This cover closes the upper rear of a robot's body. A depth sensor inside must see the floor behind.

Datum: centre line, floor, and the vertical seam plane, 1.2 mm behind the covers ahead.
- Below, it continues a cover whose top edge is at 665.9: 230 mm half width, tail 78.8 mm behind the seam, 80 mm corner radii.
- The body narrows to about 197 mm half width at height 930. The roof falls rearward, from 938 at the seam to 917 at the tail.
- A removable roof cover reaches 58.8 mm behind the seam, 176 mm either side, with 50 mm corners.
- The sensor has two 11 mm eyes, 14 mm apart, at height 848 and 60 mm behind the seam. It looks back and 33° down.
- Frame fixing points: 66 mm either side, at heights 700 and 785, and 32.4 and 41 mm behind the seam.
- A hand may press 50 N on the roof's edge.
- 250 a year, painted, indoors.

A deep, painted shell at 250 a year suits thermoforming: one tool and a trimming nest. I use PC-ABS for its toughness: 4 mm sheet, drawn as a 3 mm wall.

The part must leave its tool backward. The seam plane falls just inside the rounded rear corners, so the side walls already open by 3° to 5° there, and the sloping roof opens too. The upper edges are rounded to 26 mm.

If the tail ran straight down, it would block the sensor's view. I sink a hollow into it, about 22 mm deep at the top and 3 mm at the bottom edge. Its floor is 176 mm wide at the top and spreads 13° to each side going down. Its ceiling faces along the sensor's line of sight, with a 52 × 17 mm slot for the eyes. The rim is blended to 14 mm so the sheet can follow it.

The top is trimmed 1 mm clear of the removable roof cover.

The shell alone has nothing to fix it by. So I bond four bent aluminium brackets inside the hollow's floor, with their holes at the frame's fixing points. Each is 26 mm wide, with a pad 22 mm high that leans 7° with the floor, and a 5.5 mm hole. The lower two are 3 mm thick and reach 36 mm forward to their holes; the upper two are 2 mm thick and reach 17 mm. I also bond a 3 mm ABS ledge, 376 mm wide, inside the top edge. It runs 11 mm under the removable roof cover, or a hand could push that cover's edge down past this one. 50 N at the ledge's tip acts 30 mm ahead of the tail: 1500 N mm, or 20 MPa over a 50 mm strip at the full 3 mm. PC-ABS yields at about 50 MPa. But forming thins the sheet, and 2 mm would see 45 MPa. So I start with 4 mm sheet, and the drawing asks for at least 2.5 mm round the tail's upper edge: 29 MPa, which holds. The tool stands inside the shell, so the sheet touches it first at the tail and thins least there. The ledge also backs that edge, down to height 890, which the sum leaves out. The brackets and the ledge are pieces of their own, bonded in after trimming; the model below is the shell that takes them.

The part in build123d (millimetres):

```python
"""Rear hood: the formed shell. Its brackets and its ledge are pieces of their own, bonded in after trimming.

+y is forward, x = 0 the centre line and z = 0 the floor. The seam plane lies at y = -149.2.
"""

import functools
import math
from build123d import *

def pair(size):
    return (-size, size)


def sin(degrees):
    return math.sin(math.radians(degrees))


def cos(degrees):
    return math.cos(math.radians(degrees))


def tan(degrees):
    return math.tan(math.radians(degrees))


WALL = 3  # all covers; this one starts as 4 mm sheet, and keeps at least 2.5 round the tail's upper edge
SEAM = 1.2  # gap between covers
WAIST_Z = 665
HOOD_Z = 668
CROWN_Z = 1010
HOOD_PLAN = (230, 420, -228, 3000, 2000, 26, 80)
CROWN_PLAN = (187.5, 420, -226, 3000, 2000, 26, 78)
FACE_AXIS_Y = -150  # the body's front face is curved about an upright axis here
FACE_PROFILE = ((306, 666), (288, 784), (253, 906))  # y, z
ROOF_R, ROOF_APEX_Y, ROOF_APEX_Z = 1950, 320, 995
FOREHEAD_R, HOOD_EDGE_R = 75, 26
ROOF_SEAM_X, ROOF_SEAM_Y, ROOF_SEAM_R, ROOF_SEAM_Z = 176, -208, 50, 880
SCOOP_Y, SCOOP_LEAN, SCOOP_H, SCOOP_W, SCOOP_SPLAY, SCOOP_RIM_R = -225, 7, 170, 176, 13, 14
REAR_SLOT = (52, 17, 3.5)
REAR_SLOT_Z = 847
TOWER_HALF = 148
FLANK_Y = TOWER_HALF + SEAM  # the seam plane lies this far behind the origin
FAR = 2500


def block(x=(-FAR, FAR), y=(-FAR, FAR), z=(-FAR, FAR)):
    return Solid.make_box(max(x) - min(x), max(y) - min(y), max(z) - min(z), Plane((min(x), min(y), min(z))))


def outline(points, radius=0):
    """A polygon with rounded corners."""
    points = list(points)
    if sum(a[0] * b[1] - a[1] * b[0] for a, b in zip(points, points[1:] + points[:1])) < 0:
        points.reverse()
    with BuildSketch() as sketch:
        Polygon(*points, align=None)
        if radius:
            fillet(sketch.vertices(), radius)
    return sketch.sketch


def window(x, y, radius=0):
    return outline([(x[0], y[0]), (x[1], y[0]), (x[1], y[1]), (x[0], y[1])], radius)


def plan(half, nose, tail, nose_crown, tail_crown, front_r, rear_r, inset=0):
    with BuildSketch() as sketch:
        Rectangle(2 * (half - inset), FAR)
        with Locations((0, nose - nose_crown)):
            Circle(nose_crown - inset, mode=Mode.INTERSECT)
        with Locations((0, tail + tail_crown)):
            Circle(tail_crown - inset, mode=Mode.INTERSECT)
        fillet(sketch.vertices().group_by(Axis.Y)[-1], max(front_r - inset, 14))
        fillet(sketch.vertices().group_by(Axis.Y)[0], rear_r - inset)
    return sketch.sketch


@functools.cache
def hood_body(inset):
    with BuildPart() as dome:  # face and roof, blended at the forehead
        with BuildSketch(Plane.YZ):
            face = Edge.make_three_point_arc(*FACE_PROFILE)
            with Locations(face.arc_center):
                Circle(face.radius - inset)
            add(window((FACE_AXIS_Y, FAR), (WAIST_Z - 25, CROWN_Z)), mode=Mode.INTERSECT)
        revolve(axis=Axis((0, FACE_AXIS_Y, 0), (0, 0, 1)))
    with BuildPart() as crown:
        add(dome.part.rotate(Axis((0, FACE_AXIS_Y, 0), (0, 0, 1)), 180))
        add(block(x=pair(260), y=(-260, FAR)), mode=Mode.INTERSECT)
        with Locations((0, ROOF_APEX_Y, ROOF_APEX_Z - ROOF_R)):
            Sphere(ROOF_R - inset, rotation=(0, 90, 0), mode=Mode.INTERSECT)
        fillet(crown.edges().sort_by_distance((0, FACE_PROFILE[-1][0], ROOF_APEX_Z))[0], FOREHEAD_R - inset)
    with BuildPart() as body:
        for z, sizes in ((WAIST_Z - 3, HOOD_PLAN), (CROWN_Z, CROWN_PLAN)):
            with BuildSketch(Plane.XY.offset(z)):
                add(plan(*sizes, inset))
        loft(ruled=True)
        add(crown.part, mode=Mode.INTERSECT)
        skin = crown.part.shell()
        rim = [e for e in body.edges() if (e @ 0.5).Z > HOOD_Z and skin.distance_to(e @ 0.5) < 0.01 and (abs((e @ 0.5).X) > 100 or (e @ 0.5).Y < 0)]
        fillet(rim, HOOD_EDGE_R - inset)
    return body.part


SCOOP_FLOOR = Plane((0, SCOOP_Y, WAIST_Z), x_dir=(1, 0, 0), z_dir=(0, -cos(SCOOP_LEAN), sin(SCOOP_LEAN)))
SCOOP_WALL = 50  # its walls open by this angle


@functools.cache
def scoop(grow):
    """The hollow in the rear hood that lets the rear sensor see the floor."""
    with BuildPart() as hollow:
        for height in (-grow, 45):
            wider = height * tan(SCOOP_WALL) + grow / cos(SCOOP_WALL)
            top, foot = SCOOP_H + wider, -80 - wider
            half = [SCOOP_W / 2 + wider / cos(SCOOP_SPLAY) + (SCOOP_H - v) * tan(SCOOP_SPLAY) for v in (top, foot)]
            with BuildSketch(SCOOP_FLOOR.offset(height)):
                add(outline([(-half[1], foot), (half[1], foot), (half[0], top), (-half[0], top)], 24 + wider / 2))
        loft(ruled=True)
        fillet(hollow.faces().sort_by(Axis(SCOOP_FLOOR.origin, SCOOP_FLOOR.z_dir))[0].edges(), 10 + grow)
    return hollow.part


def scooped_body(inset, lift=0):
    """The hood's body less the scoop, blended at the scoop's rim."""
    hollow = Pos(SCOOP_FLOOR.y_dir * lift) * scoop(inset)
    with BuildPart() as body:
        add(hood_body(inset))
        add(hollow, mode=Mode.SUBTRACT)
        skins = (hood_body(inset).shell(), hollow.shell())
        fillet([e for e in body.edges() if (e @ 0.5).Z > WAIST_Z and all(skin.distance_to(e @ 0.5) < 0.01 for skin in skins)], SCOOP_RIM_R - inset)
    return body.part


def panel_opening(sizes, z, x=0):
    return window((x - sizes[0] / 2, x + sizes[0] / 2), (z - sizes[1] / 2, z + sizes[1] / 2), sizes[2])


def roof_seam(grow):
    """The removable cover's share of the roof, from above."""
    x, y, edge = ROOF_SEAM_X + grow, ROOF_SEAM_Y - grow, -TOWER_HALF - grow
    with BuildSketch() as sketch:
        add(outline([(-x, y), (x, y), (x, edge), (400, edge), (400, 400), (-400, 400), (-400, edge), (-x, edge)]))
        fillet(sketch.vertices().group_by(Axis.Y)[0], ROOF_SEAM_R + grow)
        fillet([v for v in sketch.vertices() if abs(v.Y - edge) < 0.01 and abs(v.X) < 300], 8 - grow)
    return sketch.sketch


def rear_slot():
    return panel_opening(REAR_SLOT, REAR_SLOT_Z)


with BuildPart() as hood:
    add(scooped_body(0))
    add(block(y=(-FAR, -FLANK_Y), z=(WAIST_Z + 1.5 + SEAM / 2, FAR)), mode=Mode.INTERSECT)
    add(scooped_body(WALL), mode=Mode.SUBTRACT)
    extrude(Plane.XY.offset(ROOF_SEAM_Z) * roof_seam(SEAM - 0.2), amount=FAR, mode=Mode.SUBTRACT)
    extrude(Plane.XZ * rear_slot(), amount=FAR, mode=Mode.SUBTRACT)

result = hood.part
```
